Design the closed end of the hydraulic cylinder that drives a tree felling knife.

- The cylinder's tube has an 80 mm bore and is 92 mm outside; at this end its bore is opened to 81 mm. Its end face stands 22 mm ahead of the axis of an upright 30 mm pin, which holds the cylinder.
- The pin spans a housing 96 mm high. A wall stands 26 mm behind its axis.
- Peak pressure is 210 bar, so the end pushes back on the pin with 105.6 kN.
- Separate rails guide the knife. The cylinder must not force it sideways or up and down.
- The joint to the tube must hold oil, and the bore is honed after it is made.
- One per head, 60 a year.

With only 22 mm from the pin's axis to the tube's end, a separate eye won't fit. I put the pin's hole straight through the base: one turned S355 billet, 92 mm across and 50 mm long, drilled crosswise. It ends 24 mm behind the pin's axis, 2 mm short of the wall.

The hole is 30.5 mm for a 30 mm pin, and the base has 4 mm of spare height in the housing. It can swivel and float, and leaves the guiding to the rails. Peak thrust spreads over 30 x 92 mm, which is 38 MPa. Between hole and oil stand 10.7 mm of steel.

The front edge is bevelled, and makes a V with the tube's own bevel for a weld through the wall. A spigot of 80.7 mm enters the tube by 4 mm; it centres the two and backs the weld's root.

The part in CadQuery (millimetres):

```python
"""Knife cylinder base. z runs forward along the cylinder and y points up; the upright pin's axis stands at z = 14, and the tube's end face at z = 36."""

import cadquery as cq

KNIFE_PIN = 30
KNIFE_PIN_Z = 14
KNIFE_PIN_R = 24
BARREL_Z, BASE_SPIGOT = 36, 4
WELD_V = 3.5
bore, tube = 80, 92


def half_section(*points):
    """Half of a turned piece, from points (diameter, z)."""
    return cq.Workplane("XZ").polyline([(d / 2, z) for d, z in points]).close()


z = KNIFE_PIN_Z - KNIFE_PIN_R

spigot, top = bore + 0.7, BARREL_Z + BASE_SPIGOT  # the spigot backs the weld's root
part = half_section(
    (0, z),
    (tube - 6, z),
    (tube, z + 3),
    (tube, BARREL_Z - WELD_V),
    (bore + 2, BARREL_Z),
    (spigot, BARREL_Z),
    (spigot, top - 1),
    (spigot - 2, top),
    (0, top),
).revolve(360, (0, 0, 0), (0, 1, 0))

pin_hole = (
    cq.Workplane("XZ", origin=(0, 0, KNIFE_PIN_Z))
    .circle((KNIFE_PIN + 0.5) / 2)  # loose, so that the rails alone guide the knife
    .extrude(tube, both=True)
)

result = part.cut(pin_hole)
```
